In the head of a pallet stacker crane two drums sit side by side on one shaft, and each winds one hoist rope. This is the drum whose rope, seen from its clamped end, winds clockwise as it moves away.

- Rope: 12 mm, in one layer, its centre at 150 mm radius. The lift takes up 20.4 m, and two more turns must always stay on.
- Rope pull: 4.7 kN, with a peak of 9.6 kN.
- The rope's end is held by two clamp plates, 33 × 45 mm, each with one M10 bolt, 20° apart.
- Two discs, 259.9 in diameter and 45 thick, carry the drum at its ends.
- A 6.35 mm flange ring goes on each end. The room for drum and rings is 363 mm long.
- Guard bars stand 158.9 mm from the axis. They run from 46 to 339 mm from the clamped end, and so miss the clamps and the rings.
- 40 a year.

One turn takes 2π × 150 = 942 mm, so the lift needs 21.7 turns and the two dead ones make 23.7. At 13 mm pitch, beginning 26.5 mm from the clamped end, they finish at 334 mm. The drum is 345 long, and with both rings fits the room.

It is turned from S355. The right-hand groove is 4.5 mm deep, with a 7 mm flat and flanks 60° apart. A threading tool cuts it, and the rope touches flat and flanks on three lines. A round seat would be kinder to the rope.

The wall under the groove is 144 − 127 = 17 mm, but over the seats of the discs only 144 − 130 = 14 mm. At peak pull the rope squeezes it there with 9,600 / (13 × 14) = 53 MPa, if the discs give no help.

A plain rim, 307 in diameter and 20 wide, holds the two tapped clamp holes. A relief beside it gives the threading tool a start. Both ends are bored to 260 for the discs.

The part in CadQuery (millimetres):

```python
"""Right drum."""

from math import cos, radians, sin, tan
import cadquery as cq

DRUM_L = 345
ROPE_D, ROPE_R, GROOVE_PITCH, GROOVE_DEPTH = 12, 150, 13, 4.5  # 0.375 d deep, DIN 15061
GROOVE_TIP, GROOVE_ANGLE = 7, 60  # the threading tool's flat and flanks all touch the rope, in place of a round seat
DRUM_RIM, DRUM_BORE, DRUM_SEAT, DRUM_RELIEF, DRUM_RECESS, DISC_T = (307, 20), 254, 260, 40, 2, 45
FIRST_TURN = DRUM_RIM[1] + GROOVE_PITCH / 2  # from here two dead turns and the lift's 21.7 end 10 short of the inner flange
ROPE_CLAMP_ANGLES = (10, 30)


def drum_profile():
    rim, root, bore, seat = DRUM_RIM[0] / 2, ROPE_R - ROPE_D / 2, DRUM_BORE / 2, DRUM_SEAT / 2
    crest, near, far = root + GROOVE_DEPTH, DRUM_RECESS + DISC_T, DRUM_L - DISC_T
    return [(seat + 1, 0), (rim - 1, 0), (rim, 1), (rim, DRUM_RIM[1]), (root - 0.5, DRUM_RIM[1]), (root - 0.5, DRUM_RELIEF), (crest, DRUM_RELIEF), (crest, DRUM_L),
            (seat + 1, DRUM_L), (seat, DRUM_L - 1), (seat, far), (bore, far), (bore, near), (seat, near), (seat, 1)]


def clamp_seats(left):
    """Where the rope clamps lie on a drum's rim."""
    rim = DRUM_RIM[0] / 2
    angles = [radians(-angle if left else angle) for angle in ROPE_CLAMP_ANGLES]
    return [cq.Plane(origin=(rim * cos(a), rim * sin(a), DRUM_RIM[1] / 2), xDir=(0, 0, 1), normal=(cos(a), sin(a), 0)) for a in angles]


left = False

root, out, tip = ROPE_R - ROPE_D / 2, GROOVE_DEPTH + 0.3, GROOVE_TIP / 2
mouth = tip + out * tan(radians(GROOVE_ANGLE / 2))
path = cq.Wire.makeHelix(GROOVE_PITCH, GROOVE_PITCH, root, lefthand=left)
groove = (
    cq.Workplane("XZ")
    .polyline([(root, -tip), (root + out, -mouth), (root + out, mouth), (root, tip)])
    .close()
    .sweep(path, isFrenet=True)
)
turns = cq.Workplane("XY").newObject([
    groove.val().moved(cq.Location((0, 0, FIRST_TURN + GROOVE_PITCH * k)))
    for k in range(int((DRUM_L - FIRST_TURN) / GROOVE_PITCH) + 2)
])

drum = cq.Workplane("XZ").polyline(drum_profile()).close().revolve(360, (0, 0), (0, 1)).cut(turns)
for seat in clamp_seats(left):
    drum = drum.cut(cq.Workplane(seat).circle(10 / 2).extrude(-30))

result = drum
```
